Each end of a planting unit's cross beam needs a support for the feed shaft; 2,000 a year. The beam is 50 x 50 mm steel with 5 mm corners. From its centre, seen from the side:
- feed shaft, 20 mm, 69.5 ahead and 178.1 above, in a flange bearing with two M6 screws 26 above and below the shaft
- a sensor with an M8 stud, 47.8 ahead and 111.5 above, at one end only
- a guard bar of 20 mm tube, 43 ahead and 25 below, which starts here and reaches 302 outward

The shaft must come out forward for repair with the beam in place. It loads its bearing with up to 300 N. A knock of 150 N at the guard's far corner is likely. Everything gets muddy.

All the interfaces lie in one plane, so this is one flat plate: 6 mm S235, laser-cut, slid over the beam by a square window and welded. Six millimetres give the M6 bearing screws a full diameter of thread, and no nuts are needed behind.

The shaft passes through a slot 25 wide that is open to the front. With the flange bearing off, the shaft slides endways out of its coupling and then forward through the slot. The slot nearly parts the plate, so I leave about 23 mm of metal behind its closed end to carry the upper screw.

The knock puts 45 N m into the guard's foot. The tube stands only 8 from the beam's side, so the plate has little free span to bend over. The same blank, sensor hole included, serves both ends.

The model, in FreeCAD:

```python
"""End plate, in side view: x runs rearward and y up from the machine's datum, so the beam's centre is at BEAM_AT and "ahead" is toward -x."""

import math
import FreeCAD as App
import Part
from FreeCAD import Vector

UP = Vector(0, 0, 1)
SIDES = (1, -1)


def radial(radius, angle, centre=(0, 0)):
    return centre[0] + radius * math.cos(math.radians(angle)), centre[1] + radius * math.sin(math.radians(angle))


def mirrored(*places):
    return [s * x for s in SIDES for x in places]


CLEAR = {3: 3.4, 4: 4.5, 5: 5.5, 6: 6.6, 8: 9, 10: 11, 12: 13.5, 16: 17.5}
ROTOR = (2177, 192)
CHAIN_CENTRES = 252
CHAIN_TILT = 15
FEED_TILT = 134
CROSS = radial(-CHAIN_CENTRES, CHAIN_TILT, ROTOR)
FEED = radial(CHAIN_CENTRES, FEED_TILT, CROSS)
BEAM_AT = (1828, 130)
END_BOLT = 26
GUARD_AT = (1785, 105)
ROTOR_SENSOR = radial(70, -72, FEED)


def rectangle(x0, x1, y0, y1, radius):
    return hull([(x, y, radius) for x, y in (
        (x0 + radius, y0 + radius), (x1 - radius, y0 + radius),
        (x1 - radius, y1 - radius), (x0 + radius, y1 - radius))])


def hull(circles):
    """The face inside a band laid anticlockwise round circles (x, y, radius)."""
    pairs = list(zip(circles, [*circles[1:], circles[0]]))
    normals = [math.degrees(math.atan2(b[1] - a[1], b[0] - a[0]) - math.acos((a[2] - b[2]) / math.dist(a[:2], b[:2]))) for a, b in pairs]
    edges = []
    for k, (a, b) in enumerate(pairs):
        start, turn = normals[k - 1], (normals[k] - normals[k - 1]) % 360
        arc = [Vector(*radial(a[2], start + turn * f, a), 0) for f in (0, 0.5, 1)]
        edges.append(Part.Arc(*arc).toShape())
        edges.append(Part.LineSegment(arc[2], Vector(*radial(b[2], normals[k], b), 0)).toShape())
    return Part.Face(Part.Wire(edges))


def plate(face, thickness, *bores):
    """A flat piece on z = 0; bores are (diameter, centres)."""
    solid = face.extrude(UP * thickness)
    for d, centres in bores:
        for x, y in centres:
            solid = solid.cut(Part.makeCylinder(d / 2, thickness, Vector(x, y, 0), UP))
    return solid


def beam_plate(face, thickness, *bores):
    """A plate in the side view, threaded on the beam."""
    y, z = BEAM_AT
    return plate(face.cut(rectangle(y - 25.1, y + 25.1, z - 25.1, z + 25.1, 5)), thickness, *bores)


y, z = FEED
face = hull([(*BEAM_AT, 45), (y + 6, z + END_BOLT, 20), (*GUARD_AT, 18)]).cut(hull([(y, z, 12.5), (y - 60, z, 12.5)]))
result = beam_plate(face, 6, (6, [(y, z + k) for k in mirrored(END_BOLT)]), (CLEAR[8], [ROTOR_SENSOR]))
Part.show(result)
```
